- Job: carries the left end of a spring roller on a fixed rod and passes the spring's torque to the roller tube.
- Datum: the tube's end face, positive into the tube.
- Tube: 35.6 mm bore, 38 mm outside, with a 2.5 mm pin through its wall at +5.
- End plate: inner face at −4.5. The roller needs 1 to 2 mm of float there.
- Rod: a flat tang 11.8 mm wide that runs out at +9.2, then 6 mm round. It is fixed against turning only: the tang slides lengthwise in the end plate's slot, so the rod shares the roller's float.
- Spring: 1.6 mm wire, first coil at +14 on a 25 mm mean diameter. Its inside shrinks from 23.4 to 21.7 mm when wound. It ends in a hook that returns to +7.5 and pulls with up to 31 N.
- Spring's inner guide tube: 20 mm outside, 18 mm bore, starts at +18 and needs centring.
- The plug turns about 15 times per use, without grease.
- 10,000 a year.

It turns dry on a steel rod, so I mould it in acetal. The bore is 6.2 mm at its narrow end and opens with the core pin's draft.

The body is a cup, 35.4 mm in diameter, open toward the end plate, so the fitter can see the hook come through its eye. A 42 mm flange stops on the tube's end. Inside the cup a collar clears the rod's tang and stands 3 mm out of the tube, which leaves 1.5 mm of float to the plate.

The hook's 31 N presses the end coil inward. A mandrel 21 mm in diameter and 6 mm long takes that. It is part of the same moulding as the eye, so coil and seat turn together and nothing rubs under this load. Beyond it a hub with four thin fins centres the guide tube without a thick section.

The pin hole is drilled after moulding, which saves a side core.

The model, in FreeCAD:

```python
"""Drive plug. A cup that is open toward the end plate, so that the spring's hook can be seen in it; the tang's flare lies in the thrust collar, whose end is z = 0. The tube's end, the brief's datum, is z = 3."""

import FreeCAD as App
import Part
from FreeCAD import Vector
from math import asin, degrees, radians, sqrt, tan

BORE_DRAFT = 0.6
RUN_PLAY = 0.2
ROLLER_D, ROLLER_WALL = 38, 1.2
THRUST_H = 1
FLANGE_D = 42
FLANGE_T = 2
PLUG_WALL = 2
AXLE_D = 6
HUB_D = 10.2
HUB_L = 28
SEAT_Z = 15
SEAT_T = 2.5
FIN = 1.6
CROSS_PIN_D = 2.5
CROSS_PIN_Z = 8
TANG_W = 1.96 * AXLE_D
ARBOR_D, ARBOR_WALL, EYE_L, EYE_W = 20, 1, 5, 2.2  # the arbor is the spring's inner guide tube; the eye takes the spring's hook
MANDREL_D, MANDREL_L = 21, 6  # carries the spring's end coils, so that they don't rub on the arbor
WIRE = 1.6
COIL_R = 12.5
TAIL_BEND = 3.2
SHOULDER_Z, ROLLER_BORE = THRUST_H + FLANGE_T, ROLLER_D - 2 * ROLLER_WALL


def lean(height, draft=BORE_DRAFT):
    return height * tan(radians(draft))


def cored(d, narrow, wide):
    """A hole of diameter d at z = narrow that opens toward z = wide, as its core pin does."""
    return turned([(0, narrow), (d / 2, narrow), (d / 2 + lean(abs(wide - narrow)), wide), (0, wide)])


def polygon(points):
    return Part.Face(Part.makePolygon(points + points[:1]))


def turned(corners):
    """A solid of revolution about z from corners (r, z)."""
    return polygon([Vector(x, 0, z) for x, z in corners]).revolve(Vector(0, 0, 0), Vector(0, 0, 1), 360)


def pin_hole(piece, start, z, d=CROSS_PIN_D):
    """The piece with a cross hole at z, that runs from y = start out through its +y side."""
    return piece.cut(Part.makeCylinder(d / 2, ROLLER_D, Vector(0, start, z), Vector(0, 1, 0)))


def finned_hub(fin_l, z, top):
    """Round hub with four fins, fin_l over their ends, that narrows from z to top; small cones round the roots of the fins."""
    inset = lean(top - z)
    r, half, end = HUB_D / 2, FIN / 2, fin_l / 2
    root = sqrt(r ** 2 - half ** 2)
    angle = degrees(asin(half / r))
    shrink = 1 - inset / r
    origin, up, down = Vector(0, 0, 0), Vector(0, 0, 1), Vector(0, 0, -1)
    a, b = Vector(root, half, z), Vector(half, root, z)
    a_top = Vector(root * shrink, half * shrink, top)
    b_top = Vector(half * shrink, root * shrink, top)
    a_fin, b_fin = Vector(root, half - inset, top), Vector(half - inset, root, top)

    # in order round the hub: a fin's end and flank, its root, the hub, the next fin's root and flank
    quarter = [
        polygon([Vector(end, -half, z), Vector(end, half, z),
                 Vector(end - inset, half - inset, top), Vector(end - inset, inset - half, top)]),
        polygon([a, Vector(end, half, z), Vector(end - inset, half - inset, top), a_fin]),
        Part.LineSegment(a, a_fin).toShape().revolve(a, down, 90 - angle),
        Part.LineSegment(a, a_top).toShape().revolve(origin, up, 90 - 2 * angle),
        Part.LineSegment(b, b_top).toShape().revolve(b, down, 90 - angle),
        polygon([b, Vector(half, end, z), Vector(half - inset, end - inset, top), b_fin]),
    ]
    sides = [face.rotated(origin, up, 90 * i) for i in range(4) for face in quarter]

    caps = []
    for level in (z, top):
        rim = [e for face in sides for e in face.Edges
               if len(e.Vertexes) == 2 and all(abs(v.Z - level) < 1e-6 for v in e.Vertexes)]
        caps.append(Part.Face(Part.Wire(rim)))
    return Part.Solid(Part.Shell(sides + caps))


def spring_seat(r):
    """Disc of radius r with the eye that a hook of the spring goes through, the mandrel for its end coils, and the finned hub that carries the arbor."""
    eye = Part.makeBox(EYE_L, EYE_W, SEAT_T,
                       Vector(WIRE / 2 + 0.4 - TAIL_BEND - EYE_L, -COIL_R - EYE_W / 2, SEAT_Z - SEAT_T))
    eye = eye.makeFillet(0.4, [e for e in eye.Edges if abs(e.Vertexes[0].Z - e.Vertexes[1].Z) > 1e-6])
    outer, inner, top = MANDREL_D / 2, MANDREL_D / 2 - PLUG_WALL, SEAT_Z + MANDREL_L
    mandrel = turned([(inner, SEAT_Z), (outer, SEAT_Z),
                      (outer - lean(MANDREL_L), top), (inner + lean(MANDREL_L), top)])
    fin_l = ARBOR_D - 2 * ARBOR_WALL - RUN_PLAY
    hub = finned_hub(fin_l, SEAT_Z, HUB_L)
    seat = Part.makeCylinder(r, SEAT_T, Vector(0, 0, SEAT_Z - SEAT_T)).cut(eye).fuse(mandrel).removeSplitter()
    foot = [e for e in seat.Edges
            if isinstance(e.Curve, Part.Circle) and abs(e.Curve.Radius - MANDREL_D / 2) < 1e-4]
    return seat.makeFillet(WIRE / 2, foot).fuse(hub).removeSplitter()


drilled = True

r, room, floor, slope = (ROLLER_BORE - RUN_PLAY) / 2, TANG_W / 2 + 1.3, SEAT_Z - SEAT_T, lean(SEAT_Z)
plug = (
    spring_seat(r - 1)
    .fuse(turned([(r - PLUG_WALL, THRUST_H), (FLANGE_D / 2, THRUST_H), (FLANGE_D / 2, SHOULDER_Z), (r, SHOULDER_Z),
                  (r - slope, SEAT_Z), (r - 1.5, SEAT_Z), (r - 1.5, floor), (r - PLUG_WALL - slope, floor)]))
    .fuse(turned([(room, 0), (room + 1.5, 0), (room + 1.5 + slope, floor), (room - slope, floor)]))
    .removeSplitter()
    .cut(cored(AXLE_D + RUN_PLAY, floor, HUB_L))
)

result = pin_hole(plug, COIL_R, CROSS_PIN_Z) if drilled else plug
Part.show(result)
```
